A gripper's finger is bolted to this slide, which a central wedge moves 4.1 mm outward. Four work at 90°. Radii are from the gripper's axis, with the slide closed; heights are from the guide's floor.

- Guide in hard-anodised aluminium: slot 14 wide and 6 high, then 8.05 wide above. It runs from radius 11.5 to 27.5.
- Wedge: its ramp leans inward going up, at 40° to the axis, and meets the floor at radius 6.4. A T-slot in it is 7 wide and 1.8 deep, under lips 2.3 thick with a 3.5 gap.
- A cover plate lies above height 8.5, open from radius 9.2 in a slot 9 wide.
- Finger: seat 8 h9 x 20, centred at radius 20, height 13.5; two M4 threads 11 apart; cross slot 2 H9, 2 deep.
- Loads: 85 N radially, 30 mm above the seat; 141 N axially from the wedge, a quarter of its 563 N.

8,000 a year, all interchangeable.

Sliding under load against both steel and hard coat calls for a hard, smooth part, so it is stainless 420, milled, hardened and ground.

The neck is 7.98 wide and guides sideways. The foot is 13 x 5.93, so its flanges carry the tilt without touching the slot's sides. At the inner end a T-head 6.6 wide, on a 3.1 mm web, hooks into the wedge. The grooves behind it are open to the side, which lets a grinding wheel reach the backs and makes any jaw fit without sorting.

The shoulder behind those grooves meets the sole at radius 12. Open, about 11 mm of sole therefore still stands on the guide. The tongue is only 6.8 high, to pass under the cover plate, and its nose is mitred to 3.6 wide to clear its neighbours. The neck tapers there too, which leads it into the slot.

The part in CadQuery (millimetres):

```python
"""Jaw. Origin on the sole, under the middle of the finger seat; +X points outward."""

import cadquery as cq
from math import cos, radians, sin, tan

EDGE = 0.3  # edge break and lead-in
SLOT_PLAY = 0.07
HOOK_PLAY = 0.12  # of a T-head in the wedge; the air takes it up before a jaw grips
DRILL_POINT = 140
TAP_DRILL = {2.5: 2.05, 4: 3.3, 5: 4.2}  # ISO metric coarse
MOUTH = 0.4  # a tapped hole's countersink is this much wider than its thread
SLOT_Z = 31.5
SLOT_H = 6
SEAT_W = 8
JAW_NECK = SEAT_W - 0.02  # the finger seat, in the middle of 8 h9
NECK_W = JAW_NECK + SLOT_PLAY
ROOT_R = 0.5  # radius between a jaw's neck and flanges, and the chamfer on the slot's lips that clears it
RECESS_DEPTH = 2
RING_T = 1.5
COVER_T = 3.6
STOP_H = 0.9
COVER_Z = RECESS_DEPTH + RING_T
PISTON_L = 8.7
BUMPER_SEAT = 1
PILOT_DEPTH = 2
PISTON_Z = COVER_Z + COVER_T + STOP_H
PILOT_FLOOR = PISTON_L - BUMPER_SEAT - PILOT_DEPTH
RAMP = 40  # degrees from the axis
WEDGE_H = 5.3
ROD_L = 15.4
RAMP_TOP_R = 4  # where a ramp leaves the wedge's top
HOOK_W, HOOK_T, THROAT_W, LIP_T = 7, 1.8, 3.5, 2.3  # T-slots, milled to size before hardening in place of wire erosion
WEDGE_Z = PISTON_Z + PILOT_FLOOR
WEDGE_L = ROD_L + WEDGE_H
JAW_RATIO = tan(radians(RAMP))
JAW_R, JAW_L, JAW_H, FOOT_W, JAW_CHAMFER = 20, 20, 13.5, 13, 0.4  # JAW_R: middle of the finger seat, closed
KEY_W, KEY_DEPTH = 2.01, 2  # cross slot for the finger's key, in the middle of 2 H9
FINGER_M, FINGER_PITCH, FINGER_THREAD, FINGER_DRILLED = 4, 11, 8, 9.5  # finger screws
TONGUE_L, TONGUE_H, NOSE_W = 7.6, 6.8, 3.6  # T-head under the front plate, mitred to clear its neighbours
NECK_LEAD = 0.6  # the tongue's taper on each side, which leads the neck into its slot
HOOK_CLEAR = 0.2  # beside T-head and web, and behind the wedge's lips
JAW_Z = SLOT_Z + SLOT_PLAY / 2
FOOT_H = SLOT_H - SLOT_PLAY
PUSH, PULL, SHOULDER = HOOK_PLAY / 2, HOOK_T - HOOK_PLAY / 2, HOOK_T + LIP_T + HOOK_CLEAR  # the jaw's sloping faces, from the wedge's ramp
HEAD_W, WEB_W = HOOK_W - 2 * HOOK_CLEAR, THROAT_W - 2 * HOOK_CLEAR
JAW_RAMP_X = RAMP_TOP_R + (WEDGE_Z + WEDGE_L - JAW_Z) * JAW_RATIO - JAW_R  # where the ramp meets the sole


def point_length(d):
    return d / 2 / tan(radians(DRILL_POINT / 2))


def turned(profile):
    """A solid of revolution about Z from (radius, z) corners."""
    return cq.Workplane("XZ").polyline(profile).close().revolve(360, (0, 0, 0), (0, 1, 0))


def tapped(m, thread, depth):
    """A tapped hole down from z = 0: countersink, thread, tap drill and its point."""
    core, sink = TAP_DRILL[m] / 2, MOUTH / 2
    return turned([(0, 0), (0, -depth - point_length(2 * core)), (core, -depth), (core, -thread), (m / 2, -thread), (m / 2, -sink), (m / 2 + sink, 0)])


def ramp_section(x, z):
    """The plane square to a ramp through (x, 0, z): its x runs across the ramp, its y away from the wedge's core."""
    return cq.Plane(origin=(x, 0, z), xDir=(0, -1, 0), normal=(-sin(radians(RAMP)), 0, cos(radians(RAMP))))


def both_sides(half):
    """An outline that is symmetric about X, anticlockwise, from its corners on +Y in the order of rising x."""
    return [(x, -y) for x, y in half] + half[::-1]


def jaw_outline(part, width):
    """The plan of the foot, with its mitred nose; of the neck, which tapers to that nose; or of the finger seat. Other corners are chamfered."""
    x, y, c = JAW_L / 2, width / 2, JAW_CHAMFER
    tip, nose = -x - TONGUE_L, NOSE_W / 2
    inner = {"foot": [(tip, nose), (tip + y - nose, y)],
             "neck": [(tip, nose), (tip + y - NECK_LEAD - nose, y - NECK_LEAD), (-x, y)],
             "seat": [(-x, y - c), (c - x, y)]}
    return both_sides([*inner[part], (x - c, y), (x, y - c)])


# Foot, with its edges broken
jaw = cq.Workplane("XY").polyline(jaw_outline("foot", FOOT_W)).close().extrude(FOOT_H)
jaw = (
    jaw.edges("<Z")
    .filter(lambda e: e.Center().x > -JAW_L / 2)
    .add(jaw.edges(">Z and |X"))
    .chamfer(EDGE)
)

# Neck, with the tongue that runs under the front plate
jaw = jaw.union(
    cq.Workplane("XY", origin=(0, 0, FOOT_H / 2))
    .polyline(jaw_outline("neck", JAW_NECK)).close()
    .extrude(TONGUE_H - FOOT_H / 2)
)

# Finger seat and its cross slot
jaw = jaw.union(
    cq.Workplane("XY", origin=(0, 0, TONGUE_H))
    .polyline(jaw_outline("seat", JAW_NECK)).close()
    .extrude(JAW_H - TONGUE_H)
)
jaw = jaw.edges(">Z").chamfer(EDGE)
jaw = (
    jaw.edges()
    .filter(lambda e: abs(e.Center().z - FOOT_H) < EDGE / 4)
    .filter(lambda e: e.Length() > NOSE_W and abs(e.Center().y) < NECK_W / 2 and e.Center().x < JAW_L / 4)
    .fillet(ROOT_R)
)
x, floor = KEY_W / 2, JAW_H - KEY_DEPTH
jaw = jaw.cut(
    cq.Workplane("XZ")
    .polyline([(-x, floor), (x, floor), (x, JAW_H - EDGE), (x + EDGE, JAW_H), (-x - EDGE, JAW_H), (-x, JAW_H - EDGE)]).close()
    .extrude(FOOT_W, both=True)
)

# Sloping T-head: ramp, sides, and an open groove for each of the wedge's lips
# The shoulder behind the grooves meets the sole close to the cavity's wall, so that the open jaw still stands on 11 of its guide.
half = [(HEAD_W / 2, PUSH), (HEAD_W / 2, PULL), (WEB_W / 2, PULL), (WEB_W / 2, SHOULDER), (FOOT_W, SHOULDER), (FOOT_W, -FOOT_W)]
jaw = jaw.cut(
    cq.Workplane(ramp_section(JAW_RAMP_X, 0))
    .polyline(half[::-1] + [(-x, y) for x, y in half]).close()
    .extrude(2 * JAW_L, both=True)
)

# Threads for the finger
thread = tapped(FINGER_M, FINGER_THREAD, FINGER_DRILLED)
for x in (-FINGER_PITCH / 2, FINGER_PITCH / 2):
    jaw = jaw.cut(thread.translate((x, 0, JAW_H)))

result = jaw
```
